This part is the pressure chamber that drives a tape feeder's indexing levers, in dry air at 0.5 MPa, four strokes a second. A 10 mm piston, 9 long with an O-ring, moves 10 mm in it; in front of the piston come a bumper squeezed to 1.7 and a cap with a 3.3 mm spigot. From the bore axis, the cap's two M2.5 screws sit 8.5 to either side and enter 4 mm. A bracket on the rear face has two more at the same spacing, 3.1 toward the far side, entering 3.5 mm. An M3 hose fitting with 3.2 mm of thread enters the lower edge, 8 mm from the rear face, and the air must pass a 0.5 mm restriction. The block hangs in a window 29 mm high, with 14 mm free through the thickness. 3,000 are needed a year.

The 14 mm of thickness rules the section. I saw 24 x 13 bar of 6061-T6 and mill its ends to a length of 41 mm. That is no stock size, so the bar is extruded to order with its 1.5 mm corners; at 44 mm a block with saw cut and facing, a year takes 132 m, about 110 kg. The section leaves 1.5 mm beside the 10 mm bore. Hoop stress there is 0.5 x 5/1.5 = 1.7 MPa, so the wall is ample. The long sides need no milling.

Spigot, bumper, stroke and piston add up to 24 mm. The bore is full size for 26 and ends at 27, so the seal never reaches the end of the reamed length. A 60 degree lead-in at the mouth spares the O-ring. The cap's screws at 8.5 have 2.25 mm of metal on both sides.

A 3 mm hole runs on from the bore's floor to meet the side port. The port is drilled 2.5 most of the way, so the 0.5 mm throttle drill has only about 1.3 mm to cut. The bore stays bare, so wear under the seal is to be tested.

CAD program (build123d, mm):

```python
"""Cylinder block, standing on its rear face: z runs forward along the bore's axis, the lower edge is at -x and the far side at -y."""

from build123d import *

T = 1.5  # levers and links
PLAY = 0.2
PITCH = {2: 0.4, 2.5: 0.45, 3: 0.5, 4: 0.7}
FAR = 3
LINK_Z = FAR
LEVER_Z = LINK_Z + T + PLAY
PAWL_Z = LEVER_Z + T + PLAY
AXIS_Z = PAWL_Z + 2 * T
BLOCK_X, BLOCK_L, BLOCK_W, BLOCK_T, BLOCK_R = 90, 41, 24, 13, 1.5
BORE = 10
BORE_DEPTH = 27
CAP_SCREW_Y = 8.5
THROTTLE_D = 0.5
BRACKET_SCREW_Z = 6.3
PORT_X = 98
PORT_DEPTH = 8.5
CUT = Mode.SUBTRACT


def at(p, z=0, angle=0):
    return Location((p.X, p.Y, z), (0, 0, angle))


def under(p, z=0, angle=0):
    return at(p, z, angle) * Rot(180, 0, 0)


def spindle(z, *steps, bore=0):
    """A round piece from z upward; each step is (diameter, length), or (diameter, length, diameter at its end) for a cone."""
    points = [(bore / 2, z)]
    for d, length, *end in steps:
        points += [(d / 2, z), ((end or [d])[0] / 2, z + length)]
        z += length
    with BuildPart() as piece:
        with BuildSketch(Plane.XZ):
            Polygon(*dict.fromkeys(points), (bore / 2, z), align=None)
        revolve(axis=Axis.Z)
    return piece.part


with BuildPart() as block:
    with BuildSketch():
        RectangleRounded(BLOCK_W, BLOCK_T, BLOCK_R)
    extrude(amount=BLOCK_L)
    with Locations((0, 0, BLOCK_L)):
        CounterSinkHole(BORE / 2, BORE / 2 + 0.4, BORE_DEPTH - 1, 60)
        CounterBoreHole(1.5, BORE / 2 - 0.1, BORE_DEPTH, BLOCK_L - 6)
    with Locations(*[p for s in (-1, 1) for p in (Pos(s * CAP_SCREW_Y, 0, BLOCK_L), under(Vector(s * CAP_SCREW_Y, BRACKET_SCREW_Z - AXIS_Z)))]):
        CounterBoreHole((2.5 - PITCH[2.5]) / 2, 1.25, 4.7, 5.6)
    with Locations(Location((-BLOCK_W / 2, 0, PORT_X - BLOCK_X), (0, -90, 0))):
        CounterBoreHole(THROTTLE_D / 2, 1.5, 4, BLOCK_W / 2)
        add(spindle(-PORT_DEPTH - 0.75, (0, 0.75, 2.5), (2.5, PORT_DEPTH)), mode=CUT)

result = block.part
```
